The moulded cover of a 400 mm robot wheel has a hole in its middle, through which the wheel's four fixing screws are reached. A cap closes it.

- The cover has a recess 69 mm across and 2 mm deep, open to the side between the cover's nine spokes. From its floor a 61 mm bore runs 9 mm inward, then opens to 64 mm.
- Behind it, 15 mm below the recess's floor, the wheel's face carries four screw heads, 14 mm across and 4.4 mm high, on a 46 mm circle.
- The cap goes on by hand, stays on over sills, and comes off with a flat blade without marking the cover. It is removed a few times a year.
- It is the visible centre of a black wheel. Indoor dust, wiping with disinfectant.
- 200 a year.

Snap legs with undercuts would need a mould with moving parts, which 200 caps don't repay, so I print the cap in PA12 and paint its face.

The disc is 68 mm across and sits in the recess. Four curved legs, 1.5 mm thick and 20 degrees wide, reach through the bore and end 2.7 mm above the wheel's face. They must stand between the screw heads, so the cap is turned to suit before it is pressed in.

Each leg has a barb that catches 0.65 mm behind the bore. Its lead-in is 25 degrees, so a thumb pushes it home. Its holding face slopes at 49 degrees, so it lets go again when pulled. I expect about 90 N, to be tested.

Four notches under the edge, 8 mm wide, 3 deep and 1.2 high, let a blade in beneath the cap. A raised ring and a 38 mm centre disc shape the face.

The part in FreeCAD (millimetres):

```python
"""Hub cap."""

import FreeCAD as App
import Part
from FreeCAD import Vector

CAP_D, CAP_HOLE, CAP_BADGE, CAP_SEAT, CAP_CATCH = 68, 61, 38, 15, 6
CAP_NOTCH = (3, 8, 1.2)  # deep, wide and high: a blade gets under the cap's edge

ORIGIN, AXIS = Vector(0, 0, 0), Vector(0, 0, 1)


def turned(profile, angle=360):
    """A round piece, from the (radius, z) corners of its half section."""
    points = [Vector(x, 0, z) for x, z in profile]
    face = Part.Face(Part.makePolygon(points + points[:1]))
    return face.revolve(ORIGIN, AXIS, angle)


r, leg = CAP_HOLE / 2 - 0.15, CAP_CATCH - CAP_SEAT - 0.1
# barbs catch 0.65 deep, lead in at 25 degrees and let go at 49, under about 90 N
legs = turned([(r - 1.5, 1), (r - 1.5, leg - 3.2), (r - 0.4, leg - 3.2), (r + 0.8, leg - 0.6), (r, leg + 0.1), (r, 1)], 20)

cap = turned([(0, 0), (CAP_D / 2, 0), (CAP_D / 2, 2), (28, 5), (26.5, 5), (25, 3), (CAP_BADGE / 2 + 1, 3), (CAP_BADGE / 2, 4.5), (0, 4.5)])
cap = cap.fuse([legs.rotated(ORIGIN, AXIS, 35 + 90 * i) for i in range(4)])

# the notch's box runs 1 mm out past the edge
deep, wide, high = CAP_NOTCH
notch = Part.makeBox(deep + 1, wide, high, Vector(CAP_D / 2 - deep, -wide / 2, 0))
cap = cap.cut([notch.rotated(ORIGIN, AXIS, 90 * i) for i in range(4)])

result = cap.removeSplitter()
Part.show(result)
```
